Inside the switchgear cabinet of a machine tool, a few thin 230 V wires climb the side wall above a terminal rail to the cabinet lamp. They need a cover that also holds a cable. Heights are from the rail's upper end.

- The wires come in just above the rail and leave just under the lintel, which lies at 980 mm.
- The wall is 2.5 mm painted steel. It is the cabinet's outer skin and should get no holes.
- When the door is shut, the heat exchanger on it stands 57 mm from the wall.
- The exchanger's 6 mm lead moves with the door. It must be tied to the cover at about 120 mm, and other leads may follow at other heights.
- Opening the door must not let anyone snag the wires.
- One per cabinet, 30 a year.

The wires need cover on three sides, and the wall gives the fourth. So the duct is a plain U of 2.5 mm DC01, laser cut, bent twice and welded to the wall by its open edges. Screws would have pierced the cabinet's skin. It is powder coated after welding.

It stands 46 mm off the wall, which leaves 11 mm to the heat exchanger. Outside it is 50 mm wide, and 45 mm inside, ample for a few thin wires.

The length is 935 mm. The duct starts 25 mm above the rail and ends 20 mm below the lintel, and through these two gaps the wires enter and leave. They bend over the duct's cut ends, and a sharp laser-cut edge could chafe through their insulation. So the edges of both ends and of the slots are rounded by 0.5 mm before the duct is welded and coated. A shoe of 2.5 mm sheet is welded round the duct's lowest 60 mm, flush with its end, and the wires pass under it too. Its designer is asked to round its lower edges by 0.5 mm as well.

The front has 41 slots of 9 x 28 mm, one every 20 mm. Their ends are round, so that the rounding of their edges meets no corner. A cable tie goes round the 11 mm bar between two slots, so the exchanger's lead can be held where its loop hangs best, and later leads at almost any height.

The model, in CadQuery:

```python
"""Side duct. z is measured from the floor: the rail's upper end is at 1050."""

import cadquery as cq


def middle(span):
    return (span[0] + span[1]) / 2


SHEET = 2.5  # guards, covers and cabinet
SIDE_DUCT = (46, 50)
SIDE_DUCT_Z = (1075, 2010)
EDGE_R = 0.5  # on the cut edges that wires and ties touch


def slab(w, h, zs, r):
    """A box from x = 0, centred on y, with its far upright edges rounded."""
    return (
        cq.Workplane("XY", origin=(0, 0, zs[0]))
        .box(w, h, zs[1] - zs[0], centered=(False, True, False))
        .edges("|Z and >X")
        .fillet(r)
    )


def side_channel(zs, t=SHEET):
    """Sheet bent to an inside radius of one thickness."""
    deep, wide = SIDE_DUCT
    return slab(deep, wide, zs, 2 * t).cut(slab(deep - t, wide - 2 * t, zs, t))


slots = (
    cq.Workplane("YZ", origin=(SIDE_DUCT[0], 0, middle(SIDE_DUCT_Z)))
    .rarray(1, 20, 1, 41)
    .slot2D(28, 9)
    .extrude(-SHEET)
)

channel = side_channel(SIDE_DUCT_Z).cut(slots)
# The fillets run on round the bends and the slots' ends; the edges on the wall stay square for the weld
channel = channel.edges("|Y and (not <X)").fillet(EDGE_R)

result = channel
```
